- Job: joins a vacuum throttle valve's body to the pump line. Two per valve, 800 a year.
- Datum: the flange's seal face, at 0.
- Line end: KF40 to ISO 2861. Outside 55 mm, recess 41.2 × 2.5 mm, rim 3.0 mm, back at 15°, neck at most 44.5 mm.
- Valve end: a round socket in a 316L block, 44.5 mm across. The block's face is at 49 mm and the socket's floor at 51 mm. The joint is permanent and vacuum tight.
- The valve's disc swings into the tube with its O-ring: keep clear of a sphere of 18.4 mm radius centred on the axis at 60 mm.
- The gas passage should be as wide as the neck allows.
- Loads: 1 bar from outside; up to 7 N m of bending from the valve's weight.
- 1e-6 mbar, 0 to 100 °C; nitrogen, argon, oxygen.

The flange is standard, so the free choices are the bore, the wall and the joint. I take 316L to match the block, because the two are TIG welded from inside, which leaves no crevice open to the vacuum.

The tube is turned. That gives the seal face concentric tool marks, which don't lead gas across the seal. The neck is 44.4 mm, so it slips into the 44.5 mm socket and locates itself for welding. The length of 51 mm reaches the socket's floor.

A 40 mm bore leaves a 2.2 mm wall and a 0.6 mm step up to the flange's recess. It clears the swinging disc and its O-ring by about 3.5 mm. The wall has a section modulus of about 2,900 mm³, so 7 N m gives 2.4 MPa; outside pressure adds about 1 MPa. Welding and handling set the wall, not strength. Electropolishing follows the weld.

The part in OpenSCAD (millimetres):

```openscad
// Tube.

$fn = 96;

EDGE = 0.3;
AXIS_Z = 60;
KF_D = 55;
KF_RIM = 3;
KF_TAPER = 15;
KF_RECESS_D = 41.2;
KF_RECESS = 2.5;
TUBE_D = 44.4;
TUBE_BORE = 40;
SOCKET = 2;
BODY_T = 22;
eps = 0.01;

// One diameter of a turned profile, as [r, z], with a chamfer at its start.
function step(d, z0, z1, start = 0) =
    let (r = d / 2)
    [if (start > 0) [r - start, z0], [r, z0 + start], [r, z1]];

TUBE_L = AXIS_Z - BODY_T / 2 + SOCKET;
TUBE = concat(
    step(KF_D, 0, KF_RIM, EDGE),
    step(TUBE_D, KF_RIM + (KF_D - TUBE_D) / 2 * tan(KF_TAPER), TUBE_L)
);

module turned(profile) {
    rotate_extrude()
        polygon(concat(
            [[0, profile[0][1]]],
            profile,
            [[0, profile[len(profile) - 1][1]]]
        ));
}

difference() {
    turned(TUBE);
    translate([0, 0, -eps])
        cylinder(d = TUBE_BORE, h = TUBE_L + 2 * eps);
    translate([0, 0, -eps])
        cylinder(d = KF_RECESS_D, h = KF_RECESS + eps);
}
```
